Design the 10-litre spray tank of a drone. It hangs between two pairs of legs, with battery and pumps (about 5 kg) on its roof.

Datum: aircraft centre on the ground; x aft, y right, z up.
- Legs: at x = -48 and 58, 87 mm clear between the tubes of a pair. Their inner faces are 150 mm from the middle at z = 296, and 128 mm at z = 375.
- Left supports: two sockets, welded into 25 mm holes, at x = -48 and 58, z = 337.
- Right support: an M4 bolt at y = 188, z = 295, between cheeks 4 mm apart; its steel bush is 10 mm across.
- Roof, z = 375: six welded bosses in 9 mm holes, at (-108, ±60), (57, ±60) and (100, ±46).
- Pumps hang behind x = 149.5.
- Outlet and level sensor: welded bosses in 24 mm holes, on flat ground.
- Cap: 5 mm pitch thread, 86.6 mm in its groove.

The tank goes in from the left, and is filled from the right. Landings reach 3 g. It should drain fully. 10,000 a year.

A closed, seamless vessel with a neck at this volume means blow moulding, in HDPE for its toughness and resistance to sprays. The nominal wall is 2 mm.

The body fills the room between the legs, with 20 mm rounds so that the parison stretches evenly. Below it a sump narrows to the outlet. The outlet's 24 mm hole is in the sump's floor, at x = 30, y = 0, and faces down. In the sloping rear wall its lower edge would be 6 mm above the floor inside, and some 30 ml would stay behind. The floor falls by 0.6° toward the mould's parting line at x = 5, which is 13 mm from the hole's edge, so only 13 x tan 0.6° = 0.14 mm of liquid, about 0.1 ml, lies too low to run out. The boss, 32 mm across, welds on flat ground, 9 mm clear of the parting line. The suction hoses must start downward and turn aft under the sump, some 100 mm longer; this is asked of their designer. A small pocket gives the level sensor a flat seat.

The filler neck leaves to the right between the legs. Its duct is 78 mm; the mouth with its thread is 86 mm, which just passes the 87 mm gap when the tank is pushed in. It leans 15° outward for pouring.

Under the neck the mould pinches both walls into a 4 mm fin for the right-hand bolt. All other fixings are welded in, so no screw passes the wall. Raised or sunk marks cost nothing in blowing, so five ticks on the front show 2 to 10 litres. The 10-litre tick lies on the round under the roof, where a depth of 0.2 mm would cut only its lower half. It is sunk 0.6 mm from the plane of the front, which leaves 0.3 to 0.5 mm in the round. All five are centred at y = -80, clear of the rounds at the sides and below; at y = -105 the outer ends of the top and bottom ticks would run out on them.

With an even parison the neck would blow thinnest. Its wall must be proved on first shots.

CAD program (build123d, mm):

```python
"""Tank."""

import math
from typing import NamedTuple
from build123d import *

FINE_DRAFT = 0.6
LEG_X, LEG_HALF, TRACK, LEG_SPLAY, SKID_Z = 5, 53, 482, 16, 15
TANK_PLUG_AT = 335
TANK_WALL, TANK_ROUND, TANK_TOP = 2, 20, 375
TANK_SECTION = [(120, TANK_TOP), (146, 296), (141, 260), (70, 240)]
TANK_SIDE = [(-138, 390), (-160, 316), (-124, 205), (120, 205), (149, 316), (132, 390)]
SUMP_ROUND, SUMP_SECTION, SUMP_SIDE = 12, [(76, 260), (40, 179)], [(-62, 270), (-4, 170), (58, 170), (112, 224), (122, 270)]
OUTLET_X = 30  # in the sump's floor, clear of the parting line
SENSOR_X, SENSOR_Y, SENSOR_Z = 55, -83, 229  # the level sensor's seat, under a pocket that opens into the sump
POCKET_HALF, POCKET_ROUND, POCKET_BLEND, SUMP_BLEND = 22, 5, 4, 3.5
NECK_TOP, NECK_LEAN, DUCT_LEAN, DUCT_D, MOUTH_D = (204.5, 403.5), 15, 50, 78, 83.6
SHOULDER = (114, 318, 54)  # a ball that blends the neck into the wall: y, z, radius
CAP_PITCH = 5
FIN_BOLT = (188, 295)
FIN_T = 4
FIN_BUSH = 10
FIN_CREASE = (12, 56)
TICKS, TICK_Y, TICK = (263.5, 289, 312.5, 336, 362), -80, (14, 2.5, 0.2)  # 2 to 10 litres
BOSS_HOLE = 24
PLUG_REACH = 122
TRAY_FEET = [(x, y) for x in (-108, 57) for y in (-60, 60)]
HOUSING_FEET = ((100, -46), (100, 46))
ROOF_HOLE = 9
CUP_HOLE = 25
CUT, KEEP = Mode.SUBTRACT, Mode.INTERSECT
ALONG_X = Plane.YZ  # sketch in y and z, grow along +x
ALONG_Y = Plane.XZ  # sketch in x and z, grow along -y
UP, DOWN = (0, 0, 1), (0, 0, -1)


def tan(degrees):
    return math.tan(math.radians(degrees))


def rectangle(x0, x1, y0, y1, r=0):
    return [(x0, y0, r), (x1, y0, r), (x1, y1, r), (x0, y1, r)]


def symmetric(half):
    """An outline from its half on the +x side."""
    return [*half, *((-p[0], *p[1:]) for p in reversed(half) if p[0])]


def inset(points, by):
    """The outline of corners (x, y) or (x, y, radius), moved inward."""
    spots = [Vector(*p[:2]) for p in points]
    turn = math.copysign(1, sum(a.cross(b).Z for a, b in zip(spots, spots[1:] + spots[:1])))
    out = []
    for k, (p, here) in enumerate(zip(points, spots)):
        come, go = (here - spots[k - 1]).normalized(), (spots[(k + 1) % len(spots)] - here).normalized()
        moved = here + Vector(-come.Y - go.Y, come.X + go.X) * (turn * by / (1 + come.dot(go)))
        radius = p[2] if len(p) > 2 else 0
        out.append((moved.X, moved.Y, radius and max(radius - by * turn * math.copysign(1, come.cross(go).Z), 0.3)))
    return out


def sides(points, z=0):
    """The lines and arcs through corners (x, y) or (x, y, radius), in order."""
    spots, corners, edges = [Vector(*p[:2], z) for p in points], [], []
    for k, (p, here) in enumerate(zip(points, spots)):
        back, on = (spots[k - 1] - here).normalized(), (spots[(k + 1) % len(spots)] - here).normalized()
        if len(p) > 2 and p[2]:
            half = math.radians(back.get_angle(on)) / 2
            reach = p[2] / math.tan(half)
            corners.append((here + back * reach, here + (back + on).normalized() * (p[2] / math.sin(half) - p[2]), here + on * reach))
        else:
            corners.append((here,))
    for corner, following in zip(corners, corners[1:] + corners[:1]):
        if len(corner) > 1:
            edges.append(Edge.make_three_point_arc(*corner))
        if (following[0] - corner[-1]).length > 1e-5:
            edges.append(Edge.make_line(corner[-1], following[0]))
    return edges


def outline(points, z=0):
    return Wire(sides(points, z))


def drafted_face(a, b):
    """The plane or cone between an edge and its inset copy."""
    if a.geom_type == GeomType.LINE:
        return Face(Wire.make_polygon([a @ 0, a @ 1, b @ 1, b @ 0]))
    if (a.arc_center - b.arc_center).cross(Vector(UP)).length > 1e-6:
        return Face.make_surface_from_curves(a, b)
    return Face.revolve(Edge.make_line(a @ 0, b @ 0), math.degrees(a.length / a.radius), Axis(a.arc_center, (a % 0).cross(a % 0.1)))


def Turned(profile, on=Plane.XY, mode=Mode.ADD):
    """A profile of (radius, height) corners, revolved about the plane's z."""
    return BasePartObject(on * Solid.revolve(Plane.XZ * Face(outline(profile)), 360, Axis.Z), mode=mode)


def Prism(points, z0, z1, draft=0, back=None, on=Plane.XY, mode=Mode.ADD):
    """An outline at z0, extruded to z1 with draft; with "back" it is also extruded the other way."""
    levels = [z0, z1] if back is None else [back, z0, z1]
    if draft:
        rings = [sides(inset(points, abs(z - z0) * tan(draft)), z) for z in levels]
        walls = [drafted_face(a, b) for low, high in zip(rings, rings[1:]) for a, b in zip(low, high)]
        solid = Solid(Shell([Face(Wire(rings[0])), *walls, Face(Wire(rings[-1]))])).fix()
    else:
        solid = Solid.extrude(Face(outline(points, levels[0])), (0, 0, z1 - levels[0]))
    return BasePartObject(on * solid, mode=mode)


class Bore(NamedTuple):
    """A hole that is drilled after moulding or sawing; depth is that of its full diameter, lead the chamfer at its mouth."""

    at: tuple
    along: tuple
    d: float
    depth: float
    tap: float = 0
    thread: float = 0
    ream: bool = False
    lead: float = 0


def Drilled(bores):
    """Cuts a list of bores; threads are left at their major diameter."""
    tools = []
    for b in bores:
        mouth = [(0, -0.3), (b.tap / 2, -0.3), (b.tap / 2, b.thread), (b.d / 2, b.thread)] if b.tap else [(0, -0.3), (b.d / 2, -0.3)]
        if b.lead:
            mouth = [(0, -0.3), (b.d / 2 + b.lead, -0.3), (b.d / 2 + b.lead, 0), (b.d / 2, b.lead)]
        profile = [*mouth, (b.d / 2, b.depth), (0, b.depth + b.d / 2 / tan(59))]
        tools.append(Plane(b.at, z_dir=b.along) * Solid.revolve(Plane.XZ * Face(outline(profile)), 360, Axis.Z))
    return BasePartObject(Part(tools), mode=CUT)


def thread_rib(profile, pitch, start, turns, phase=0):
    """A right-handed rib of that (radius, height) profile about z; its helix crosses +x at the height of start."""
    path = Helix(pitch, pitch * turns, profile[0][0], mode=Mode.PRIVATE)
    return Pos(0, 0, start + pitch * phase / 360) * Rot(0, 0, phase) * Solid.sweep(Plane.XZ * Face(outline(profile)), path, is_frenet=True)


def vee(tip_r, tip, base_r):
    """The section of a 60 degree thread, from its base to its flat tip."""
    half = tip / 2 + abs(tip_r - base_r) * tan(30)
    return [(base_r, -half), (tip_r, -tip / 2), (tip_r, tip / 2), (base_r, half)]


LEGS = {side: Pos(LEG_X, side * TRACK / 2, SKID_Z) * Rot(0, 0, 90 - 90 * side) * Rot(LEG_SPLAY, 0, 0) for side in (-1, 1)}
LEG_PAIR = ((-LEG_HALF, 0), (LEG_HALF, 0))
PLUG_Z = (LEGS[1] * Pos(0, 0, TANK_PLUG_AT)).position.Z
NECK = Pos(LEG_X, *NECK_TOP) * Rot(-NECK_LEAN, 0, 0)
CAP_THREAD_Z, THREAD_H = -12, 1.2


def tank_top(x):
    return TANK_TOP - abs(x - LEG_X) * tan(FINE_DRAFT)


def on_facet(a, b, share, x):
    """A place on the tank's facet from section corner a to b, with z pointing into the tank."""
    along = (Vector(0, *b) - Vector(0, *a)).normalized()
    inward = Vector(0, along.Z, -along.Y)
    spot = Vector(x, 0, 0) + Vector(0, *a) * (1 - share) + Vector(0, *b) * share + inward * (abs(x - LEG_X) * tan(FINE_DRAFT))
    return Plane(spot, z_dir=inward - Vector(math.copysign(tan(FINE_DRAFT), x - LEG_X), 0, 0))


POCKET_SECTION = [(SENSOR_Y - POCKET_HALF - 3, 266), (SENSOR_Y - POCKET_HALF, SENSOR_Z), (-30, SENSOR_Z), (-30, 266)]
POCKET_SIDE = [(LEG_X - 30, 270), (LEG_X - 10, SENSOR_Z - 10), (SENSOR_X + POCKET_HALF, SENSOR_Z - 10), (SENSOR_X + POCKET_HALF + 4, 270)]
LEVEL_SENSOR = on_facet((SENSOR_Y + POCKET_HALF, SENSOR_Z), (SENSOR_Y - POCKET_HALF, SENSOR_Z), 0.5, SENSOR_X)
OUTLET = on_facet(*symmetric(SUMP_SECTION)[1:3], 0.5, OUTLET_X)
PLUG_SEATS = [(LEG_X + x, -PLUG_REACH, PLUG_Z) for x, _ in LEG_PAIR]
TANK_BORES = [
    *(Bore((x, y, tank_top(x)), DOWN, ROOF_HOLE, 4) for x, y in (*TRAY_FEET, *HOUSING_FEET)),
    *(Bore((x, y - 15, z), (0, 1, 0), CUP_HOLE, 14) for x, y, z in PLUG_SEATS),
    Bore((LEG_X + FIN_T / 2, *FIN_BOLT), (-1, 0, 0), FIN_BUSH - 0.1, FIN_T + 1),
    *(Bore(tuple(port.origin), tuple(port.z_dir), BOSS_HOLE, 8) for port in (OUTLET, LEVEL_SENSOR))]


def rounded_block(section, side, radius, wall):
    """Where a front outline and a side outline overlap, with all edges round."""
    with BuildPart() as block:
        Prism(inset(section, radius), LEG_X, 200, FINE_DRAFT, -200, ALONG_X)
        Prism(inset(side, radius), -200, 200, on=ALONG_Y, mode=KEEP)
        offset(amount=radius - wall, kind=Kind.ARC)
    return block.part


def tick(z):
    """A mark of the scale on the tank's front."""
    top, knee, low = (Vector(x, 0, height) for x, height in TANK_SIDE[:3])
    way = (top if z > knee.Z else low) - knee
    face = Plane(knee + way * ((z - knee.Z) / way.Z) + Vector(0, TICK_Y, 0), x_dir=(0, 1, 0), z_dir=(abs(way.Z), 0, -way.X * math.copysign(1, way.Z)))
    more = 0.2 if abs(z - knee.Z) < 5 else 0.4 if z > TANK_TOP - 16 else 0  # where the rounds at the knee and under the roof fall away
    return Prism(rectangle(-TICK[0] / 2 - 1, TICK[0] / 2 + 1, -TICK[1] / 2 - 1, TICK[1] / 2 + 1), -1, TICK[2] + more, 45, on=face,
                 mode=Mode.PRIVATE)


def tank_body(wall=0):
    """The tank's outside, or with a wall the liquid's room."""
    bend = DUCT_LEAN - NECK_LEAN
    with BuildPart() as body:
        add(rounded_block(symmetric(SUMP_SECTION), SUMP_SIDE, SUMP_ROUND, wall))
        add(rounded_block(POCKET_SECTION, POCKET_SIDE, POCKET_ROUND, wall))
        fillet(body.edges(Select.NEW), POCKET_BLEND + wall)
        add(rounded_block(symmetric(TANK_SECTION), TANK_SIDE, TANK_ROUND, wall))
        fillet(body.edges(Select.NEW), SUMP_BLEND + wall)
        with BuildLine(Plane(NECK * Plane.YZ.location)) as duct:
            straight = Line((0, -10), (0, -24))
            elbow = JernArc(straight @ 1, straight % 1, 50, -bend)
            PolarLine(elbow @ 1, 90, direction=elbow % 1)
        with BuildSketch(Plane(NECK).offset(-10)):
            Circle(DUCT_D / 2 - wall)
        sweep(path=duct.line)
        with Locations(Pos(LEG_X, *SHOULDER[:2]) * Rot(0, 0, -90)):
            Sphere(SHOULDER[2] - wall)
        with Locations(NECK):
            Turned([(0, 0), (MOUTH_D / 2 - wall, 0), (MOUTH_D / 2 - wall, -18), (DUCT_D / 2 - wall - 1, -26), (0, -26)])
        if wall:  # the crease where the two walls are pinched into the fin
            along = duct.line.edges().sort_by(Axis.Y)[0]
            way = (along @ 1 - along @ 0).normalized()
            Prism(symmetric([(0.35, 1.05), (1.6, -0.5)]), *FIN_CREASE, on=Plane(along @ 0 + Vector(0, -way.Z, way.Y) * (DUCT_D / 2 - wall), (1, 0, 0), way))
        else:
            add(NECK * thread_rib(vee(MOUTH_D / 2 + THREAD_H, 0.8, MOUTH_D / 2 - 0.5), CAP_PITCH, CAP_THREAD_Z, 1.5))
            y, z = FIN_BOLT
            Prism([(y - 26, z - 6), (y - 1, z - 15, 10), (y + 14, z - 1, 10), (y + 10, z + 28)], LEG_X - FIN_T / 2, LEG_X + FIN_T / 2, on=ALONG_X)
            add([tick(z) for z in TICKS], mode=CUT)
    return body.part


machined = True

with BuildPart() as tank:
    add(tank_body())
    add(tank_body(TANK_WALL), mode=CUT)
    if machined:
        Drilled(TANK_BORES)

result = tank.part
```
